Solvent bottles stand on top of a chromatography machine, and their spills must not run into it. Design the top that carries them. Positions are from the machine's centre plane, back from its front and up from the bench, in mm.
- Four 4 L bottles, 160 across, 200 N together, for years.
- Side panels: outer faces 180 each side, 2 thick, tops at 614; M4 screws from outside at 604 up, 173 and 403 back.
- Rear panel: outer face 430 back, 2 thick, top at 614.
- An inner wall, 98 to 100 left, has its top at 608 and may help under load.
- Left of 100, keep clear forward of 81 back: a column clamp rises there.
- A tilting screen comes to rest on the front face, 51 back.
- USB socket: 16 x 7.5, at 138 right, 618 to 625.5 up; screws 30 apart, 68 back.
- Drain hose: below, at 160 left, 408 back.
- Hexane, acetone, acetonitrile, alcohols, dichloromethane.
- 1,000 a year; nothing above 750.

PP suits spills of these solvents, where ABS would soften in acetone. Hexane and dichloromethane swell PP slowly, so a spigot in the rear left corner drains them. The floor is flat, and the last film must be wiped out.

Injection moulding gives floor, ribs, spigot and screw tabs in one piece. The floor is 3.5 mm thick. About 160 N stands over the 276 mm between inner wall and right panel. Shared by five cross ribs, that is 32 x 276/8 = 1,104 N mm on each, or about 4.5 N/mm² in an 18 mm deep rib with its strip of floor. Creep is to be tested. The ribs end 0.5 mm above the inner wall and settle on it under load.

The rim rises 70 mm above the floor all round, front included, or 700 up. Bottles would lift out more easily over a front lip of 12 mm, and around them that lip would hold 48,500 mm² x 12 mm = 0.6 L while the drain runs. That is too little for a broken bottle: in its place the tray gains 20,100 mm², but 68,600 mm² x 12 mm is only 0.8 L, and some 3 L of solvent would run over the front, onto the USB socket and the screen. With the 70 mm rim the tray holds 4.8 L, enough for the 4 L and the broken glass. The designer of the bottles' lines is asked to coil them inside this rim and lead them over it, above 700.

Four tabs inside the panels hold heat-set M4 inserts.

The model, in build123d:

```python
"""Tray."""

from math import radians, tan
from build123d import *

T, BEND_R = 2, 2
B = T + BEND_R
DRAFT = 0.7
INSERT_D = 5  # hole for an M4 heat-set insert
SPIGOT_L = 10
SIDE, BACK, TOP = 180, 430, 614
TOWER_X, TOWER_Y = -98, 83
TRAY_Y, TRAY_FLOOR, TRAY_TOP, TRAY_WALL = 51, 630, 700, 3.5  # the rim holds what a broken 4 L bottle spills
RIB_T, RIB_DEPTH = 2.2, 18  # thickness of all ribs, and depth of the cross ribs, which come down on the inner wall under load
USB_X, USB_W, USB_H = 138, 20, 12
UP = (0, 0, 1)
DOWN = (0, 0, -1)
LEFT = (-1, 0, 0)
RIGHT = (1, 0, 0)
AFT = (0, 1, 0)
CUT = Mode.SUBTRACT
FLIP = Rot(180, 0, 0)


def at(x, y, z, way=UP):
    """A place whose z axis points along way."""
    return Plane((x, y, z), x_dir=AFT if way[0] else RIGHT, z_dir=way).location


def on(frames, places):
    return [frame * place for frame in frames for place in places]


def behind(places, depth):
    return on(places, [Pos(0, 0, -depth) * FLIP])


USB = Pos(USB_X, TRAY_Y + 5, TOP + 4)
TRAY_DRAIN = Pos(-160, 408, TRAY_FLOOR - TRAY_WALL)
TRAY_SCREWS = [at(way[0] * SIDE, y, 604, way) for way in (LEFT, RIGHT) for y in (173, 403)]
USB_SCREWS = [USB * at(x, 12, 0, DOWN) for x in (-15, 15)]


def boss(places, d, z0, z1, mode=Mode.ADD):
    with Locations(*on(places, [Pos(0, 0, (z0 + z1) / 2)])):
        Cylinder(d / 2, abs(z1 - z0), mode=mode)


def drill(places, d, depth, point=False):
    boss(places, d, -depth, 0, CUT)
    if point:
        with Locations(*behind(places, depth)):
            Cone(d / 2, 0, d / 2 / tan(radians(70)), align=(Align.CENTER, Align.CENTER, Align.MIN), mode=CUT)


def spigot(place, floor):
    """A moulded hose spigot under a floor."""
    boss([place], 4.6, 0, floor, CUT)
    with Locations(place):
        Cone(3.7, 4, SPIGOT_L, align=(Align.CENTER, Align.CENTER, Align.MAX))
        Cone(2.45, 2.3, SPIGOT_L, align=(Align.CENTER, Align.CENTER, Align.MAX), mode=CUT)


def prism(plane, corners, amount, taper=0, mode=Mode.ADD):
    """Extrudes an outline; a corner's third number is its radius."""
    with BuildSketch(plane) as outline:
        Polygon(*[corner[:2] for corner in corners], align=None)
        for x, y, r in [corner for corner in corners if len(corner) == 3 and corner[2]]:
            fillet(outline.vertices().sort_by_distance((x, y, 0))[0], r)
    return extrude(outline.sketch, amount, taper=taper, mode=mode)


def oblong(x0, x1, y0, y1, r=0):
    return [(x0, y0, r), (x1, y0, r), (x1, y1, r), (x0, y1, r)]


def pad(corners, z0, z1, mode=Mode.ADD, taper=DRAFT):
    """A drafted prism that narrows from z0 to z1."""
    way = 1 if z1 > z0 else -1
    return prism(Plane((0, 0, z0), RIGHT, (0, 0, way)), [(c[0], way * c[1], *c[2:]) for c in corners], abs(z1 - z0), taper, mode)


def hollow(corners, z0, z1):
    """A drafted pocket from z0 to a rounded floor at z1."""
    with BuildPart() as pocket:
        pad(corners, z0, z1)
        fillet(pocket.faces().sort_by(Axis.Z)[-1 if z1 > z0 else 0].edges(), 1)
    add(pocket.part, mode=CUT)


def screw_bosses(places, height, depth):
    """Moulded bosses that end at the places, with drafted pilot holes for the tapping screws."""
    with Locations(*places):
        Cone(3.3 + height / 70, 3.3, height, align=(Align.CENTER, Align.CENTER, Align.MAX))
        Cone(1.4 - depth / 100, 1.4, depth, align=(Align.CENTER, Align.CENTER, Align.MAX), mode=CUT)


USB_NOTCH = oblong(USB_X - USB_W / 2, USB_X + USB_W / 2, TRAY_Y - 3, TRAY_Y + 6)


def tray_outline(inset):
    x, step, r = SIDE - inset, TOWER_X - T + inset, 5 - inset / 2  # draft sharpens the pocket's corners, which must stay rounder than its floor's edge
    return [(-x, TOWER_Y - 2 + inset, r), (step, TOWER_Y - 2 + inset, 1 + inset), (step, TRAY_Y + inset, r), (x, TRAY_Y + inset, r), (x, BACK - inset, r), (-x, BACK - inset, r)]


with BuildPart() as part:
    under = TRAY_FLOOR - TRAY_WALL
    pad(tray_outline(0), TOP, TRAY_TOP)
    hollow(tray_outline(TRAY_WALL), TRAY_TOP, TRAY_FLOOR)
    hollow(tray_outline(TRAY_WALL), TOP, under)
    pad(USB_NOTCH, TOP, TOP + USB_H, CUT, 3)
    for x in range(-120, 121, 60):  # ribs
        pad(oblong(x - RIB_T / 2, x + RIB_T / 2, TOWER_Y + 7, BACK - 2), under, TOP + 2)
    for y in range(140, 381, 60):
        for x, z in ((SIDE - 2, TOP + 2), (SIDE - T - B, under - RIB_DEPTH)):
            pad(oblong(-x, x, y - RIB_T / 2, y + RIB_T / 2), under, z)
    for screw in TRAY_SCREWS:
        x, y = screw.position.X / SIDE * (SIDE - T - 2.25), screw.position.Y
        tab = oblong(x - 2.25, x + 2.25, y - 9, y + 9)
        pad(tab, TOP, TOP - 18)
        pad(tab, TOP, under, taper=-DRAFT)
    screw_bosses(on(USB_SCREWS, [Pos(0, 0, -2)]), under - USB.position.Z - 2, 8.2)
    spigot(TRAY_DRAIN, TRAY_WALL)
    drill(TRAY_SCREWS, INSERT_D, 8)

result = part.part
```
